Please design the long link between a robot's elbow and its wrist. Lengths count from its rear face.

Rear: a steel spindle, Ø140, with 12 × M8 threads on Ø126, in threes 14° apart centred on the diagonals, and two Ø8 dowels on Ø118, left and right.

Front, at 895 mm: an adapter, Ø118, whose nose reaches in by 60 mm at Ø62. The wrist's twelve M6 screws on Ø102, in threes 15° apart on the diagonals, pass through it and enter 13 mm; two more M6 on Ø98, top and bottom, hold the adapter alone, and two Ø6 dowels on Ø98, left and right, locate it.

Drive shafts, up to Ø30, spin along the axis. Hose clips need flat places on top, near 220 and 760 mm. At the front one they sit on a 6 mm plate, held by two M6 screws at 724 and 764 mm, 16 mm right of the middle as seen from the rear.

The elbow's drive can bend the root with 2.9 kNm at most; twist reaches 281 Nm. Every kilogram here costs payload. Castings can't be heat-treated. Yearly need: 400.

Low mass far out matters most, and the shafts need a hollow middle, so this is a thin tube. A356 is sand-cast round one straight core; 400 a year suit a pattern, and flanges and pads come with the same pour.

The tube tapers from Ø143 at the root to Ø108 at the waist, over a Ø92 bore. Its modulus there is 58.5 cm³, so even the whole 2.9 kNm would give 50 MPa, under the roughly 80 MPa at which the alloy yields as cast. The real moment is lower that far out.

Four pockets behind the 20 mm rear flange let the M8 heads sit inside the outline, three to a pocket. Toward the front, the bore narrows to Ø78, which gives the M6 threads metal and still clears the nose.

Of each dowel pair, one hole locates and the other is 0.5 mm oversize, because their pitch can't be held exactly in a long casting. Two milled pads carry the hose clips.

The part in CadQuery (millimetres):

```python
"""Forearm. Stations count along x from the elbow's axis: the rear face is at x = 277, the front face at 1172. z is up."""

import math
import cadquery as cq

PITCH = {3: 0.5, 4: 0.7, 5: 0.8, 6: 1, 8: 1.25, 10: 1.5, 12: 1.75, 16: 2, 20: 2.5}
CLEARANCE = {3: 3.4, 4: 4.5, 5: 5.5, 6: 6.6, 8: 9, 10: 11, 12: 13.5, 16: 17.5, 20: 24}
LEAD_IN = 0.5


def facing(way, x=0, y=0, z=0):
    """The plane through a point that looks along +X, -Y and so on."""
    normal = tuple(float(way[0] + "1") * (axis == way[1]) for axis in "XYZ")
    return cq.Plane((x, y, z), (0, 1, 0) if way[1] == "X" else (1, 0, 0), normal)


def polar(radius, angle):
    return (radius * math.cos(math.radians(angle)), radius * math.sin(math.radians(angle)))


def circle_of(count, pcd, start=0, spread=(0,)):
    """Points on a pitch circle; with spread, a cluster at each place."""
    return [polar(pcd / 2, start + 360 * k / count + s) for k in range(count) for s in spread]


def corners(width, height):
    return [(i * width / 2, j * height / 2) for i, j in ((1, 1), (-1, 1), (-1, -1), (1, -1))]


def radial(radius, angle, station):
    """The plane that looks outward from a round about the x axis."""
    return cq.Plane((station, *polar(radius, angle)), (1, 0, 0), (0, *polar(1, angle)))


class Holes:
    """Holes that go into a face. kind: "drill" (through), "tap" or "ream"."""

    def __init__(self, plane, d, depth, kind, points):
        self.plane = plane
        self.d = d
        self.depth = depth
        self.kind = kind
        self.points = points


class Screws:
    """A screwed joint: the plane is the joint face and looks toward the heads."""

    def __init__(self, plane, points, d, length, grip):
        self.plane = plane
        self.points = points
        self.d = d
        self.length = length
        self.grip = grip

    def tapped(self):
        return Holes(self.plane, self.d, math.ceil(self.length - self.grip + 1.5 * PITCH[self.d]), "tap", self.points)

    def clear(self):
        plane = cq.Workplane(self.plane).workplane(offset=self.grip).plane
        return Holes(plane, CLEARANCE[self.d], self.grip, "drill", self.points)


ELBOW_FRONT = 150
J4_LENGTH = 108
DOWEL, DOWEL_SLIP = (8, 20), 0.03  # the piece that slips on is reamed oversize
SEAL_RING_X = ELBOW_FRONT + J4_LENGTH
SEAL_RING_T = 19
FOREARM_X = (SEAL_RING_X + SEAL_RING_T, 1172)
FOREARM_SCREWS = Screws(facing("+X", FOREARM_X[0]), circle_of(4, 126, 45, (-14, 0, 14)), 8, 30, 20)
FOREARM_DOWELS, WRIST_DOWELS = circle_of(2, 118), circle_of(2, 98)
DOWEL_FREE = 0.5  # of a pair of dowel holes in a long casting one locates; the other only clocks, and takes up the error of their pitch
FOREARM_SKIN = [(71.5, 277), (71.5, 310), (58, 440), (54, 560), (54, 1040), (57, 1120), (57, 1172)]  # radius, station
FOREARM_ROOM = [(46, 277), (46, 980), (39, 1040), (39, 1172)]
ROOT_SEAT = FOREARM_X[0] + FOREARM_SCREWS.grip
ROOT_POCKET = [(ROOT_SEAT, 90), (ROOT_SEAT, 52), (420, 52), (560, 60), (560, 90)]  # station, radius
NOSE_POCKET = [(1050, 60), (1060, 50), (1146, 50), (1150, 60)]
FOREARM_PADS, FOREARM_PAD = [(500, 62), (1035, 64)], (130, 56)  # station, height
ADAPTER_T = 18
WRIST_FLANGE_T = 14
WRIST_SCREWS = Screws(facing("+X", FOREARM_X[1]), circle_of(4, 102, 45, (-15, 0, 15)), 6, 45, ADAPTER_T + WRIST_FLANGE_T)
WRIST_DOWEL = (6, 32)
ADAPTER_SCREWS = Screws(WRIST_SCREWS.plane, circle_of(2, 98, 90), 6, 30, ADAPTER_T - LEAD_IN)  # keep the adapter on the forearm while the wrist is off
DRESS_PLANE = facing("+Z", FOREARM_PADS[1][0], 0, FOREARM_PADS[1][1])
DRESS_PLATE = (110, 90, 6)
DRESS_SCREWS = Screws(DRESS_PLANE, [(-34, -16), (6, -16)], 6, 14, DRESS_PLATE[2])
PAD_TAPS = Holes(facing("+Z", FOREARM_PADS[0][0], 0, FOREARM_PADS[0][1]), 6, 8, "tap", corners(110, 40))
POCKET_ANGLES = (45, 135, 225, 315)


def dowel_pair(plane, d, depth, points):
    return [Holes(plane, d + play, depth, "ream", [place]) for play, place in zip((DOWEL_SLIP, DOWEL_FREE), points)]


FOREARM_HOLES = [
    FOREARM_SCREWS.clear(), *dowel_pair(facing("-X", FOREARM_X[0]), DOWEL[0], DOWEL[1] / 2 + 1, FOREARM_DOWELS),
    WRIST_SCREWS.tapped(), *dowel_pair(WRIST_SCREWS.plane, WRIST_DOWEL[0], 8, WRIST_DOWELS), DRESS_SCREWS.tapped(), PAD_TAPS,
    *[Holes(radial(NOSE_POCKET[1][1], angle, 1103), 5, 6, "tap", [(-20, 0), (20, 0)]) for angle in POCKET_ANGLES], ADAPTER_SCREWS.tapped()]


def drilled_depth(holes):
    """How deep the full diameter of the drill goes ahead of a tap or reamer."""
    return holes.depth + {"tap": 2 * PITCH.get(holes.d, 0), "ream": 1}.get(holes.kind, 0)


def drill_size(holes):
    return round(holes.d - PITCH[holes.d] + 0.01, 1) if holes.kind == "tap" else holes.d


def cut(body, table):
    """Takes a table of holes out of the body."""
    for holes in table:
        face = cq.Workplane(holes.plane)
        if holes.kind == "tap":
            body = body.copyWorkplane(face).pushPoints(holes.points).hole(holes.d, holes.depth)
        body = body.copyWorkplane(face).pushPoints(holes.points).hole(drill_size(holes), drilled_depth(holes))
    return body


def forearm_skin():
    flank = [(x, r) for r, x in FOREARM_SKIN]
    section = (
        cq.Sketch()
        .polygon([*flank, (FOREARM_X[1], 0), (FOREARM_X[0], 0), flank[0]])
        .vertices("not(<X or >X)")
        .fillet(400)
    )
    skin = cq.Workplane("XY").placeSketch(section).revolve(360, (0, 0, 0), (1, 0, 0))
    for angle in POCKET_ANGLES:
        plane = cq.Plane((0, 0, 0), (1, 0, 0), (0, *polar(1, angle)))
        for outline in (ROOT_POCKET, NOSE_POCKET):
            skin = skin.cut(cq.Workplane(plane).polyline(outline).close().extrude(55, both=True))
    outline = cq.Sketch().rect(FOREARM_PAD[0] + 4, FOREARM_PAD[1] + 4).vertices().fillet(10)
    for station, height in FOREARM_PADS:
        pad = cq.Workplane("XY", origin=(station, 0, 36)).placeSketch(outline).extrude(height - 36, taper=4)
        skin = skin.union(pad)
    return skin


def forearm_room():
    wall = [(x, r) for r, x in FOREARM_ROOM]
    return (
        cq.Workplane("XY")
        .polyline([(FOREARM_X[0], 0), *wall, (FOREARM_X[1], 0)])
        .close()
        .revolve(360, (0, 0, 0), (1, 0, 0))
    )


skin = forearm_skin()
room = forearm_room()

result = cut(skin.cut(room), FOREARM_HOLES)
```
